Two upright plates side by side form the backbone of a robot's torso. Coordinates: y to the rear, z up, from the robot's centre on the plinth's underside.
- Plinth base: top at z 15.88, M8 screws from below at y −34, 0 and 34.
- The plinth's roof, z 133 to 135, is open from y −53 to 104.
- Shoulder block: rear face at y −134, z 400 to 502, M8 screws from the front at z 416 and 486.
- Rear shell: inner face at y 119, M4 screws at z 200 and 332.
- Circuit board on the plate's flat side: four M3 at y ±38, z 212 and 298.
- With both arms stretched forward, each plate takes 100 N·m at the shoulder block.
- Both plates should be interchangeable. 120 a year.

All the main screws enter through the edges, so thickness comes from the thread: 15.88 mm leaves 3.9 mm beside an M8 on each side. I mill the outline from 6061-T6 plate and tap the edges in a jig, 19 to 20 mm deep for the M8.

The foot is 100 mm wide, which passes the plinth's opening and spreads the three foot screws. From z 230 the plate leans forward to meet the shoulder block. Beside the lower block screw, where the whole moment arrives, it is about 48 mm wide, and 100 N·m gives 100 000 / (15.88 × 48² / 6) = 16 MPa before the hole is taken off. That leaves ample margin.

Carrying full width back to the shell would only add weight, so two fingers 20 mm high reach it at the M4 screws. The inner corners have radii that a cutter leaves. The board's holes go right through, so one plate serves either side.

The model, in build123d:

```python
"""Spine plate. Leans forward to the yoke; two fingers reach back to the shell"""

import math
from dataclasses import dataclass
from build123d import *

def corners(x, y):
    return [(x, y), (-x, y), (-x, -y), (x, -y)]


PITCH = {2: 0.4, 2.5: 0.45, 3: 0.5, 4: 0.7, 5: 0.8, 6: 1, 8: 1.25, 10: 1.5}
TORSO_ROWS = ((100, 139, -120, 70, 3.2, 3.6, 0), (170, 151, -122, 92, 3.1, 3.6, 0), (245, 175, -122, 133, 2.8, 3.4, 0), (330, 206, -122, 177, 2.5, 3.1, 0),
              (385, 214, -122, 191, 2.4, 2.9, 0), (445, 209, -120, 196, 2.4, 2.7, 0), (505, 194, -110, 190, 2.5, 2.6, 0), (560, 170, -92, 163, 2.7, 2.6, 0))  # z, half width, back, front
SHELL_T = 3
BACK_Y = -TORSO_ROWS[2][2]
YOKE_D, YOKE_H, YOKE_Z = 38.1, 101.6, 451
NECK_Y = -153
SPINE_T = 15.88
SPINE_FOOT_SCREWS = (-34, 0, 34)
SPINE_YOKE_SCREWS = (-35, 35)
BACK_SCREWS_Z = (200, 332)
SPINE_BACK = ((0, BACK_SCREWS_Z[1] + 10, 20), (-86, 415, 20))  # its sloping edge
BASE_T = 15.88
POWER_BOARD_Z = 255
POWER_BOARD_SCREWS = corners(38, 43)


@dataclass
class Holes:
    """A pattern of holes that go into a face. A tapped hole's depth is its thread's; a blind one is drilled three pitches further."""
    face: Plane
    spots: list
    d: float
    depth: float
    kind: str = "drill"  # drill, ream or tap
    blind: bool = False
    counterbore: tuple = None  # diameter, depth
    countersink: float = 0

    @property
    def places(self):
        return [self.face.location * Pos(x, y) for x, y in self.spots]

    @property
    def drill_depth(self):
        return self.depth + (3 * PITCH[self.d] if self.kind == "tap" else 1 if self.kind == "ream" else 0) * self.blind

    @property
    def drill_d(self):
        return {"drill": self.d, "ream": round(self.d - 0.1, 1) if self.d < 13 else round(self.d) - 0.5}.get(self.kind) or round(self.d - PITCH[self.d] + 0.001, 2 if self.d < 3 else 1)

    @property
    def threads(self):
        return [{"male": False, "d": self.d, "pitch": PITCH[self.d], "from": point(at), "to": point(at, z=-self.depth)} for at in self.places if self.kind == "tap"]


def point(at, x=0.0, y=0.0, z=0.0):
    return [round(v, 4) for v in (at * Pos(x, y, z)).position]


def top(z):
    return Plane.XY.offset(z)


def chamfered(points):
    """A closed outline; a third number at a corner is its chamfer."""
    out = []
    for before, here, after in zip(points[-1:] + points[:-1], points, points[1:] + points[:1]):
        if len(here) == 2:
            out.append(here)
        else:
            out += [tuple(h + (o - h) * here[2] / math.dist(here[:2], other[:2]) for h, o in zip(here[:2], other)) for other in (before, after)]
    return out


def outline(points):
    """A flat face; a third number at a corner is its radius."""
    with BuildSketch(mode=Mode.PRIVATE) as sketch:
        Polygon(*[p[:2] for p in points], align=None)
        for x, y, radius in (p for p in points if len(p) == 3):
            fillet(sketch.vertices().sort_by_distance((x, y, 0))[0], radius)
    return sketch.sketch


def spun(profile):
    with BuildPart(mode=Mode.PRIVATE) as solid:
        with BuildSketch(Plane.XZ):
            Polygon(*chamfered(list(profile)), align=None)
        revolve(axis=Axis.Z)
    return solid.part


def pad(shape, plane, height, mode=Mode.ADD, both=False):
    """Extrudes an outline, or a sketch, from a plane."""
    flat = outline(shape) if isinstance(shape, (list, tuple)) else shape
    extrude(flat.moved(plane.location), amount=height, dir=plane.z_dir, both=both, mode=mode)


def drill(*patterns):
    for holes in patterns:
        r, mouth = holes.d / 2, [(holes.d / 2, 0)]
        if holes.counterbore:
            mouth = [(holes.counterbore[0] / 2, 0), (holes.counterbore[0] / 2, -holes.counterbore[1]), (r, -holes.counterbore[1])]
        if holes.countersink:
            mouth = [(holes.countersink / 2, 0), (r, r - holes.countersink / 2)]
        core = [(holes.drill_d / 2, -holes.depth), (holes.drill_d / 2, -holes.drill_depth)] if holes.blind and holes.kind == "tap" else []
        tool = spun([(0, 0), *mouth, (r, -holes.depth if core else -holes.drill_depth), *core, (0, -holes.drill_depth - 0.3 * holes.drill_d * holes.blind)])
        add([tool.moved(at) for at in holes.places], mode=Mode.SUBTRACT)


def make_plate(points, thickness, *patterns):
    with BuildPart() as plate:
        pad(points, Plane.XY, thickness)
        drill(*patterns)
    return plate.part


def spine_holes():
    """The plate lies flat: its X is the robot's Y, its Y the robot's Z."""
    def edge(x, y, out):
        return Plane((x, y, SPINE_T / 2), x_dir=(0, 0, 1), z_dir=(*out, 0))
    return [Holes(top(SPINE_T), [(y, POWER_BOARD_Z + z) for y, z in POWER_BOARD_SCREWS], 3, SPINE_T, "tap"),
            *(Holes(edge(y, BASE_T, (0, -1)), [(0, 0)], 8, 20, "tap", True) for y in SPINE_FOOT_SCREWS),
            *(Holes(edge(NECK_Y + YOKE_D / 2, YOKE_Z + z, (-1, 0)), [(0, 0)], 8, 19, "tap", True) for z in SPINE_YOKE_SCREWS),
            *(Holes(edge(BACK_Y - SHELL_T - 0.3, z, (1, 0)), [(0, 0)], 4, 11, "tap", True) for z in BACK_SCREWS_Z)]


front, back, crown, (low, high) = NECK_Y + YOKE_D / 2, BACK_Y - SHELL_T - 0.3, YOKE_Z + YOKE_H / 2, BACK_SCREWS_Z

result = make_plate([(-50, BASE_T), (50, BASE_T), (50, low - 10, 10), (back, low - 10), (back, low + 10), (50, low + 10, 10), (50, high - 10, 10), (back, high - 10),
                   (back, high + 10), *SPINE_BACK, (front + 36, crown, 8), (front, crown), (front, 400, 20), (-50, 230, 40)], SPINE_T, *spine_holes())
```
